- Spacer between the floor and roof plates of a small quadcopter's body; four are used.
- Datum: the floor plate's upper face. The roof plate's underside lies 22 mm above it.
- An M2 screw enters at each end, on the axis: up to 3.5 mm deep through the floor plate, up to 4 mm through the roof.
- Soft TPU eyes with 3.3 mm bores must grip some of the posts. A TPU tail mount with 3.4 mm bores is pushed onto two of them from above, as a light press fit, and rigid trim eyes with 3.7 mm bores slide over all four.
- Load: a share of the 4.5 N that the battery puts on the roof in a hard pull-up; screw tension counts for more. The screws are undone often for repairs.
- 12,000 a year.

At 3.5 mm across, the post stretches the 3.3 mm soft eyes a little, so they grip, is 0.1 mm tight in the tail mount's soft 3.4 mm bores, and still leaves the 3.7 mm trim eyes 0.1 mm a side.

That leaves a 0.75 mm wall round an M2 thread. The ring's area is π/4 x (3.5² - 2²) = 6.5 mm², about three times the screw's 2.1 mm², so in aluminium 7075-T6 the screw gives way before the post does. The battery's few newtons hardly count.

I turn it from drawn bar, face it to 22 mm, then drill and tap both ends. The threads are 5 mm deep, so neither screw bottoms, and the drilling goes to 5.8 mm to give the tap room. Over 10 mm stays solid in the middle. A 0.2 mm chamfer at each end leads the soft eyes on. Anodising finishes it.

The model, in CadQuery:

```python
"""Post."""

import cadquery as cq

M2 = 2
M2_CORE = 1.6
BAY_H = 22
POST_D = 3.5
POST_EDGE = 0.2
POST_THREAD, POST_PILOT = 5, 5.8  # depths

post = (
    cq.Workplane("XY")
    .circle(POST_D / 2)
    .extrude(BAY_H)
    .edges("%CIRCLE")
    .chamfer(POST_EDGE)
    .faces(">Z")
    .workplane()
    .cboreHole(M2_CORE, M2, POST_THREAD, depth=POST_PILOT)
    .faces("<Z")
    .workplane()
    .cboreHole(M2_CORE, M2, POST_THREAD, depth=POST_PILOT)
)

result = post
```
